Service staff lift a housing of about 2 kg off a robot's wheel unit, and need something to hook their fingertips under.

1. It sits on a round aluminium cover with a flat top 88 mm across; nothing may overhang that flat.
2. Two M4 button-head screws, 64 mm apart and centred on the cover, go through it and the cover into the housing. Their heads are 7.6 mm across.
3. The housing can stick in its paint: allow a pull of 100 N at the middle.
4. Fingertips need at least 10 mm of height and 40 mm of width.
5. It is handled often, indoors, and is in plain view.
6. Cables drag across it, so it should stand no more than 20 mm high.
7. Quantity: 240 a year.

One strip with four bends makes handle and feet together, with no welding. I cut it from 2 mm stainless 304, 18 mm wide. Hands would soon wear paint off; this needs none. Left square, its cut edges could cut fingertips that pull with 100 N and scrape the cables, so they are rounded to 0.5 mm all round the strip. The edges of the holes lie under the screw heads and against the cover, and need only deburring.

The raised part is 42 mm wide inside and leaves 12 mm under it, for two fingertips. Overall height is 14 mm. With 100 N at the middle of the 42 mm span, taken as simply supported, the moment is 100 × 42 / 4 = 1,050 N mm. The section modulus is 18 × 2² / 6 = 12 mm³, less 0.2 mm³ for the rounded edges, so the stress is 1,050 / 11.8 = 89 MPa, well under the 205 MPa at which 304 yields.

Each foot ends 41 mm from the middle. Its corners are then 42 mm out, inside the cover's 44 mm flat. The 4.5 mm holes lie at 32 mm, where a screw head clears the bend by about 3 mm and sits flat.

The part in CadQuery (millimetres):

```python
"""Cap strap."""

import cadquery as cq

UNC = 9.525  # 3/8-16 UNC, the camera and head standard
CLEAR = {3: 3.4, 4: 4.5, 5: 5.5, 6: 6.6, 8: 9, 10: 11, UNC: 10.5}


def both(size):
    return -size, size


def grid(xs, ys):
    return [(x, y) for x in xs for y in ys]


SHEET = 2
STRAP_H = 14
EDGE_R = 0.5  # fingertips pull on the cut edges, and cables drag across them
TOP_CAP_HOLES = grid([0], both(32))

inner = [(-41, 0), (-21, 0), (-21, STRAP_H - SHEET), (21, STRAP_H - SHEET), (21, 0), (41, 0)]
outer = [(41, SHEET), (21 + SHEET, SHEET), (21 + SHEET, STRAP_H), (-21 - SHEET, STRAP_H), (-21 - SHEET, SHEET), (-41, SHEET)]

part = cq.Workplane("YZ").polyline(inner + outer).close().extrude(9, both=True)

# the bends, inside radius SHEET
part = (
    part.edges("|X")
    .edges(cq.selectors.BoxSelector((-1, -30, SHEET / 2), (1, 30, STRAP_H - SHEET / 2)))
    .fillet(SHEET)
)
part = (
    part.edges("|X")
    .filter(lambda e: abs(e.Center().y) < 30 and not SHEET / 2 < e.Center().z < STRAP_H - SHEET / 2)
    .fillet(2 * SHEET)
)

part = part.faces("<X or >X or <Y or >Y").edges().fillet(EDGE_R)  # both long sides and both ends

part = (
    part.copyWorkplane(cq.Workplane("XY", origin=(0, 0, SHEET)))
    .pushPoints(TOP_CAP_HOLES)
    .hole(CLEAR[4], SHEET)
)

result = part
```
